This is the white, wipeable front skin of a robot's base, 100 a year, meeting a rear skin 410 mm wide in an upright plane; sizes run forward from that plane, up from the floor and sideways from the middle. It covers two 200 × 28 mm wheels (122 forward, 100 up, 165 sideways, axle ends at 188) and narrows to a waist 184 wide that ends 372 up inside the torso, while six 22 × 46 sonar bezels look out 292 up, at 22.5° steps on a 124 radius about an upright axis 38 forward, on three holders that take seven 2.2 mm screws through the skin, one on each side of each bezel, a 50 mm square scanner rises through the deck 86 forward between two 29.5 × 13 rangers 67 sideways, turned 20°, and a 12 × 4 receiver looks forward 158 up. The frame offers M4 threads at each side, 36 forward and 153 up, and two bonding blocks 55 sideways behind the belly; the skin must clear 12.7 mm sills.

A hundred large skins a year don't pay for an injection mould, so I thermoform ABS over one raised tool, to a wall of 3 mm, and rout the openings. The sheet thins as it is drawn over a tool 270 mm high: about 0.25 m² of it has to cover some 0.5 m² of tool and margin, so for 3 mm on average it must start about 6 mm thick.

The sheet has to come off the tool forwards, and that shapes everything. The wheel covers' flanks lean in by 3° and the waist's by 4°, the upper part narrows towards the front, and nothing undercuts. The forming runs 14 mm past the seam and is trimmed back to 0.2 mm short of it.

Beside the axle the inner face lies about 195 mm from the middle, 7 mm clear of the axle's end. The skirt is trimmed 24 mm up, well over a sill, and each lower rear corner is cut away.

The sonars sit on a true upright arc, so their bezels show alike, but for the lower ends of the outermost two: there the skin swells up to 4 mm past the arc, and they lie sunk in it. Their slots have 0.2 mm of play all round. One screw at each side and the two bonded blocks hold the skin, and the bond takes up the scatter of forming.

The model, in CadQuery:

```python
"""Base shell. It faces -y; y = 0 is the plane where it meets the rear skin, and z = 0 the floor."""

import math
import cadquery as cq

WALL = 3
SEAM = 0.2
PAST = 14  # the formed bodies run this far past their trimmed rims
SKIRT_Z, DECK_Z, DECK_FALL, WAIST_TOP = 24, 325, 2.5, 372
HALF_WIDTH, COVER_X, BELLY_X = 205, 126, 90
DRAFT = 3
FLANK_DRAFT = 4
COVER_OUT = [(-215, 10), (-235, 55), (-240, 95), (-230, 140), (-198, 178), (-146, 202), (-80, 213), (PAST, 220)]
COVER_IN = [(-236, 10), (-252, 56), (-255, 100), (-245, 146), (-208, 195), (-150, 226), (-80, 243), (PAST, 253)]
BELLY = [(-197, 10), (-221, 54), (-227, 96), (-214, 136), (-181, 170), (-138, 191), (-80, 203), (PAST, 209)]
SKIRT_CUT_Z, SKIRT_CUT_Y = 133, -71  # each side's lower rear corner is cut away
BIB = [(120, 178, 219, 2.2), (160, 170, 205, 2.3), (205, 160, 173.5, 2.7), (248, 149, 145.5, 3), (290, 137.5, 126, 3.15), (334, 126, 110, 3.3)]
ARC_R, ARC_Y = 124, -38  # the upright arc that carries the sonars
WAIST = (92, 26, 56, 12)  # half width, depth of the flank, depth, corner radius
SIDE_SCREW_Y, SIDE_SCREW_Z = -36, 153
SONAR_Z = 292
SONAR_STEP = 22.5
BEZEL_W = 22
BEZEL_H = 46
BEZEL_WAIST_R = 40
SCANNER_Y = -86
SCANNER_W = 50
RANGER_X = 67
RANGER_Y = -86
RANGER_ANGLE = 20
RANGER = (29.5, 13, 15)
BEACON_Z, BEACON_SLOT = 158, (12, 4)
PLAY = 0.2
CLEAR = {2: 2.4, 3: 3.4, 4: 4.5, 5: 5.5}
X, Y, Z = cq.Vector(1, 0, 0), cq.Vector(0, 1, 0), cq.Vector(0, 0, 1)
SIDES = (1, -1)


def tan(degrees):
    return math.tan(math.radians(degrees))


def spot(body, origin, way):
    """The place where a line from inside leaves a skin: z points out and x is level."""
    start = cq.Vector(*origin)
    inside = cq.Edge.makeLine(start, start + way * 400).intersect(body.val())
    end = max(inside.Vertices(), key=lambda v: v.Center().dot(way))
    face = min(body.val().Faces(), key=lambda f: f.distance(end))
    normal = face.normalAt(end.Center())
    normal = normal if normal.dot(way) > 0 else normal * -1
    return cq.Plane(end.Center(), Z.cross(normal), normal)


def curve(points):
    return cq.Edge.makeSpline(points, parameters=list(range(len(points))))


def off_rim(edge):
    """Whether an edge does not lie in the plane where a formed body ends."""
    return abs(abs(edge.Center().y) - PAST) > 1 or edge.BoundingBox().ylen > 1


def blended(one, other, radius):
    """Two bodies in one, with a fillet along the edges where their skins meet."""

    def meeting(edge):
        middle = cq.Vertex.makeVertex(*edge.positionAt(0.5).toTuple())
        return off_rim(edge) and all(body.val().distance(middle) < 0.01 for body in (one, other))

    return one.union(other).edges().filter(meeting).fillet(radius)


def side_profile(x, points, inset):
    points = [cq.Vector(x, y, z) for y, z in points]
    line = curve(points)
    moved = [point + line.tangentAt(k, mode="parameter").cross(X) * inset for k, point in enumerate(points)]
    moved[-1] = cq.Vector(x, PAST, moved[-1].z)
    foot = cq.Vector(x, PAST, inset - 2)
    return cq.Wire.assembleEdges([curve(moved), cq.Edge.makeLine(moved[-1], foot), cq.Edge.makeLine(foot, moved[0])])


def bow(z, half, flank, depth, corner, count=32):
    """Points of a section with two flanks and a bowed front."""
    shoulder, rear = half - flank * tan(FLANK_DRAFT), half + PAST * tan(FLANK_DRAFT)
    outline = (
        cq.Workplane()
        .moveTo(-shoulder, -flank)
        .lineTo(-rear, PAST)
        .lineTo(rear, PAST)
        .lineTo(shoulder, -flank)
        .threePointArc((0, -depth), (-shoulder, -flank))
        .close()
    )
    section = cq.Face.makeFromWires(outline.val())
    section = section.fillet2D(corner, [v for v in section.Vertices() if v.Y < 0])
    edges = sorted(filter(off_rim, section.Edges()), key=lambda e: e.Center().x)
    line = cq.Wire.assembleEdges(edges)
    points = [line.positionAt(k / count) + Z * z for k in range(count + 1)]
    return points if points[0].x < 0 else points[::-1]


def shield(z, half, depth, fullness, count=16):
    """Points of a section of the bib: half a superellipse that narrows forward, for draft."""
    points = []
    for k in range(count + 1):
        angle = math.radians(180 - 180 * k / count)
        c, s = math.cos(angle), math.sin(angle)
        reach = (abs(c) ** fullness + abs(s) ** fullness) ** (-1 / fullness)
        points.append(cq.Vector((half + 1) * reach * c * (1 - 0.055 * reach * s), PAST - (depth + PAST) * reach * s, z))
    return points


def lofted(sections, inset):
    """A solid through level sections, closed behind the rim."""
    wires = []
    for k, points in enumerate(sections):
        below, above = sections[max(k - 1, 0)], sections[min(k + 1, len(sections) - 1)]
        moved = []
        for i, point in enumerate(points):
            along = points[min(i + 1, len(points) - 1)] - points[max(i - 1, 0)]
            normal = along.cross(above[i] - below[i]).normalized()
            level = cq.Vector(normal.x, normal.y * (0 < i < len(points) - 1), 0)
            moved.append(point - level * (inset / level.dot(normal)))
        wires.append(cq.Wire.assembleEdges([curve(moved), cq.Edge.makeLine(moved[-1], moved[0])]))
    return cq.Workplane(obj=cq.Solid.makeLoft(wires))


def drum_body(inset):
    """Both wheel covers and the belly between them."""
    right = [(BELLY_X + inset / 3, BELLY, inset), (COVER_X + inset / 4, COVER_IN, 1.1 * inset), (HALF_WIDTH + 3, COVER_OUT, inset)]
    left = [(-x, *rest) for x, *rest in right[::-1]]
    front_x, rear_x = [HALF_WIDTH - inset + y * tan(DRAFT) for y in (-270, 20)]
    sides = (
        cq.Workplane(origin=(0, 0, -10))
        .polyline([(front_x, -270), (rear_x, 20), (-rear_x, 20), (-front_x, -270)])
        .close()
        .extrude(300)
    )
    drum = cq.Workplane(obj=cq.Solid.makeLoft([side_profile(*row) for row in left + right], True)).intersect(sides)
    for x, radius in ((HALF_WIDTH - 8, 7 - inset), (COVER_X, 12 - inset), (BELLY_X, 10 + inset)):
        drum = (
            drum.edges()
            .filter(lambda e: e.geomType() != "LINE" and e.Length() > 300 and abs(abs(e.Center().x) - x) < 7)
            .fillet(radius)
        )
    return drum


def bib_body(inset):
    """The bib with its sonar arc, the deck and the waist."""
    radius = ARC_R - inset
    arc = (
        cq.Workplane(origin=(0, 0, 190))
        .moveTo(-radius, ARC_Y)
        .threePointArc((0, ARC_Y - radius), (radius, ARC_Y))
        .close()
        .extrude(140)
    )
    above_deck = (
        cq.Workplane(cq.Plane((0, 0, DECK_Z), (1, 0, 0), (0, -tan(DECK_FALL), 1)))
        .workplane(offset=-inset)
        .rect(600, 600)
        .extrude(100)
    )
    deck = lofted([shield(*row) for row in BIB], inset).union(arc).cut(above_deck)
    deck = deck.faces(">Z").edges().filter(off_rim).fillet(5 - inset)
    waist = lofted([bow(z, *WAIST) for z in (DECK_Z - 20, WAIST_TOP + PAST)], inset)
    return blended(deck, waist, 3 + inset)


def arc_way(turn):
    """The way out of the sonar arc, so many degrees from the front."""
    return cq.Vector(math.sin(math.radians(turn)), -math.cos(math.radians(turn)), 0)


def bezels(turn, grow, above, depth):
    """A holder's two bezels: each has two round ends with a slight waist between them."""
    end, hollow, rise = BEZEL_W / 2 + grow, BEZEL_WAIST_R - grow, (BEZEL_H - BEZEL_W) / 2
    blend = math.asin(rise / (end + hollow))
    x, y = end * math.cos(blend), rise - end * math.sin(blend)
    waist = (end + hollow) * math.cos(blend) - hollow
    out = arc_way(turn)
    origin = cq.Vector(0, ARC_Y, SONAR_Z) + out * (ARC_R - depth)
    outline = cq.Workplane(cq.Plane(origin, Z.cross(out), out))
    for side in SIDES:
        mid = side * ARC_R * math.sin(math.radians(SONAR_STEP / 2))
        outline = (
            outline.moveTo(mid + x, y)
            .threePointArc((mid, rise + end), (mid - x, y))
            .threePointArc((mid - waist, 0), (mid - x, -y))
            .threePointArc((mid, -rise - end), (mid + x, -y))
            .threePointArc((mid + waist, 0), (mid + x, y))
            .close()
        )
    return outline.extrude(above + depth)


def window(width, height, radius=2, angle=0):
    return cq.Sketch().rect(width, height, angle=angle).vertices().fillet(radius)


drum, bib = drum_body(0), bib_body(0)
base = blended(drum, bib, 3)
cavity = blended(drum_body(WALL), bib_body(WALL), 3 + WALL)

ARC_SCREWS = [spot(bib, (0, ARC_Y, SONAR_Z), arc_way(SONAR_STEP * k)) for k in range(-3, 4)]  # on each side of each bezel
SIDE_SCREWS = [spot(drum, (0, SIDE_SCREW_Y, SIDE_SCREW_Z), X * side) for side in SIDES]
BEACON_Y = spot(base, (0, 0, BEACON_Z), Y * -1).origin.y

# The skin on one side of the seam, trimmed
trim = cq.Workplane(origin=(0, -SEAM - 300, SKIRT_Z)).box(500, 300, WAIST_TOP - SKIRT_Z, centered=(True, False, False))
shell = base.cut(cavity).intersect(trim)

# Sonar slots
for k in (-1, 0, 1):
    shell = shell.cut(bezels(2 * SONAR_STEP * k, PLAY, 2, 11))

# Beacon slot
shell = shell.cut(
    cq.Workplane("XZ", origin=(0, BEACON_Y + 7, BEACON_Z)).placeSketch(window(*BEACON_SLOT, 1.9)).extrude(10)
)

# Scanner opening
shell = shell.cut(
    cq.Workplane(origin=(0, SCANNER_Y, DECK_Z - 10)).placeSketch(window(SCANNER_W + 3, SCANNER_W + 3, 5.5)).extrude(10)
)

# Ranger windows
for side in SIDES:
    shell = shell.cut(
        cq.Workplane(origin=(side * RANGER_X, RANGER_Y, DECK_Z - 10))
        .placeSketch(window(RANGER[0] + 2, RANGER[1] + 2, angle=side * RANGER_ANGLE))
        .extrude(10)
    )

# Screw holes
for places, diameter in ((SIDE_SCREWS, CLEAR[4]), (ARC_SCREWS, CLEAR[2])):
    for place in places:
        shell = shell.cut(cq.Workplane(place).circle(diameter / 2).extrude(2 * WALL, both=True))

# Lower rear corners
scrap = (
    cq.Workplane("YZ")
    .polyline([(0, SKIRT_CUT_Z), (SKIRT_CUT_Y, SKIRT_Z), (0, SKIRT_Z)])
    .close()
    .extrude(250, both=True)
)

result = shell.cut(scrap)
```
